Warm, sticky rice has to be gripped and drawn down a channel without being crushed, by a roller that turns at up to 30 rpm above another of 50 mm diameter, with their axes 52 mm apart in one place and 53.3 mm in the other. It sits on a 12 mm steel shaft that is knurled from 62 to 80 mm to one side of the middle, between side walls 186.4 mm apart, and may have to pass on 4.2 N m if it stalls alone. Each machine has two, so 1600 a year are needed, and they are washed every night in hot water.

Rice must not stick to the roller, and water must not swell it, so I choose HDPE. A diameter of 50 mm leaves 2 to 3.3 mm to the roller below. Extruded bar sold as 50 mm can be about 1 mm thicker, and two such rollers would lose half of the 2 mm gap, so I start from 60 mm bar. It is sawn and faced to 185 mm, which leaves 0.7 mm at each side wall, and its outside is turned to 50 mm, true to the bore.

A smooth cylinder would slip. Sixteen round flutes, 1.5 mm deep and milled with a 16 mm ball-nosed cutter, carry the grains along. They are about 8 mm wide with lands of 1.5 mm between them, and have no sharp bottom in which starch could stay.

The bore is 11.9 mm, drilled from both ends, and is pressed on the 12 mm shaft. At 4.2 N m the knurl passes on 700 N at its 6 mm radius. Spread over 18 mm of length that is about 1 MPa, which HDPE holds. One-millimetre chamfers lead the shaft in.

The part in OpenSCAD (millimetres):

```openscad
// Upper roller.

$fn = 192;

eps = 0.01;

ROLL_HALF = 92.5;
ROLLER_R = 25;
BORE_D = 11.9;
BORE_EDGE = 1;

// Flutes: count, diameter, depth
UPPER_FLUTES = [16, 16, 1.5];

module flutes(count, d, depth) {
    for (k = [0 : count - 1])
        rotate((k + 0.5) * 360 / count)
            translate([ROLLER_R - depth + d / 2, 0])
                circle(d = d);
}

// Through bore with its two ends chamfered.
module bore(d, edge) {
    r = d / 2;
    rotate_extrude()
        polygon([
            [0, -ROLL_HALF - eps],
            [r + edge + eps, -ROLL_HALF - eps],
            [r, -ROLL_HALF + edge],
            [r, ROLL_HALF - edge],
            [r + edge + eps, ROLL_HALF + eps],
            [0, ROLL_HALF + eps]
        ]);
}

module roller(count, d, depth) {
    difference() {
        linear_extrude(height = 2 * ROLL_HALF, center = true)
            difference() {
                circle(r = ROLLER_R);
                flutes(count, d, depth);
            }
        bore(BORE_D, BORE_EDGE);
    }
}

roller(UPPER_FLUTES[0], UPPER_FLUTES[1], UPPER_FLUTES[2]);
```
